Please design the outer magnetic shell for a small solenoid in a gas flow controller. It covers the coil and closes the magnetic circuit from the fixed core, at the top, to a steel washer round the plunger, at the bottom.

Heights are from the flange on which the stack stands:
- Steel washer: 22.5 mm across, from 0 to 3.
- Coil on its bobbin: 22.4 mm across, from 3 to 24.
- Core: 9.6 mm across, with a flat shoulder at 24 and an M6 stud up to 34. A washer 12 mm across and a nut, 6.8 mm high together, go on the stud and clamp the shell to the core.
- Coil leads: they rise 8.5 mm from the axis and need a 3.5 mm passage.

The coil gives 295 ampere-turns. The surrounding housing is 27 mm wide inside. Indoor air, 5 to 45 °C. 240 a year.

Flux has to pass from core to shell to washer with as little air between them as possible. That calls for soft steel in one piece, seated firmly on the core. I bore it from free-cutting low-carbon bar, which carries flux well and machines fast, and nickel-plate it against rust. A drawn cup would need tools that 240 a year do not repay.

Outside it is 25 mm, which leaves 1 mm a side in the housing. The 22.6 mm bore passes the steel washer with only 0.05 mm of air a side. The 1.2 mm wall between them has 90 mm² of section against the core's 72, so it does not choke the flux.

The 2 mm top lies on the core's shoulder, with a 6.6 mm hole for the stud. The skirt stops 0.2 mm short of the flange; if it touched first, the nut could not close the joint at the core. The 3.5 mm lead hole clears the clamping washer by 0.75 mm.

CAD program (CadQuery, mm):

```python
"""Coil can. Clamped on the core's shoulder, it returns the flux to the washer round the plunger.
The flange on which the stack stands is at z = 34."""

import cadquery as cq

CLEAR = {3: 3.4, 4: 4.5, 5: 5.5, 6: 6.6, 16: 17.5}
CORE_STUD = (6, 68)
COIL_Z = (34, 60)
CAN_D = 25
CAN_BORE = 22.6
CAN_TOP = 2
LEAD_HOLE = 3.5
LEAD_AT = (-4, -7.5)

low, high = COIL_Z
can = (
    cq.Workplane("XY", origin=(0, 0, low + 0.2))
    .circle(CAN_D / 2)
    .extrude(high - low - 0.2)
    .faces(">Z")
    .edges()
    .chamfer(0.5)
)
bore = (
    cq.Workplane("XY", origin=(0, 0, low))
    .circle(CAN_BORE / 2)
    .extrude(high - CAN_TOP - low)
)
can = (
    can.cut(bore)
    .faces(">Z")
    .workplane(origin=(0, 0, high))
    .hole(CLEAR[CORE_STUD[0]])
    .pushPoints([LEAD_AT])
    .hole(LEAD_HOLE)
)

result = can
```
